- Needed: 50,000 a year, for a toy rover that children assemble without glue and paint with poster paint.
- The piece closes the back of the body and keeps two side walls parallel and upright while a hand presses 20 N on the roof.
- Datum: centre line and floor.
- Side walls: 2.5 mm thick, centred 14.25 mm either side, 6.5 to 46.5 mm high. Their rear edges carry tabs 10 mm tall, 2.5 mm thick and 2.5 mm long, centred at heights 16.5 and 36.5 mm.
- Roof: underside at 46.5 mm, reaching 2.5 mm behind the walls.
- A flag's flat tail rests on the front face, between heights 31.5 and 46.5 mm and 0.25 to 7.75 mm right of centre. That area must be flat.
- Rear wheels pass on both sides, with inner faces 29 mm from the centre line.
- Stay 4 mm or more off the floor.

This plate has to hold two walls square, fit under the roof and give the flag a flat back. A plain 2.5 mm plywood panel does all three. It is laser-cut, so the slots that set the wall spacing come out in one cut with the outline.

It measures 40 x 40 mm, from 6.5 to 46.5 mm high like the walls, with R5 corners. Each edge is 9 mm from the wheel beside it, and 4.4 mm of wood remains outside each slot.

The four slots are 9.8 mm long against 10 mm tabs, which gives the press fit. They are 2.7 mm wide, so a thick sheet still enters.

The slots lie 10 mm above and below the plate's middle, so it fits either way up and either way round. A child cannot put it on wrong.

The part in CadQuery (millimetres):

```python
"""Rear plate, lying flat on its back: x from the centre line, y the height above the floor."""

import cadquery as cq

PLY = 2.5
BOX_HALF = 13  # inner face of a side wall
WALL_X = BOX_HALF + PLY / 2
WALL_BOTTOM, WALL_TOP = 6.5, 46.5
TAB = 10
TAB_PRESS = 0.2  # a slot is so much shorter than its tab: twice what the laser strays in this sheet
SLOT_WIDTH = PLY + 0.2  # the sheet's thickness varies, so a tab grips by its cut edges only
REAR_TABS = (16.5, 36.5)
PLATE_WIDTH = 40
PLATE_CORNER = 5


def slot_places(places):
    return [(side * WALL_X, place) for side in (-1, 1) for place in places]


plate = (
    cq.Workplane("XY")
    .center(0, (WALL_BOTTOM + WALL_TOP) / 2)
    .rect(PLATE_WIDTH, WALL_TOP - WALL_BOTTOM)
    .extrude(PLY)
    .edges("|Z")
    .fillet(PLATE_CORNER)
)
slots = (
    cq.Workplane("XY")
    .pushPoints(slot_places(REAR_TABS))
    .rect(SLOT_WIDTH, TAB - TAB_PRESS)
    .extrude(PLY)
)

result = plate.cut(slots)
```
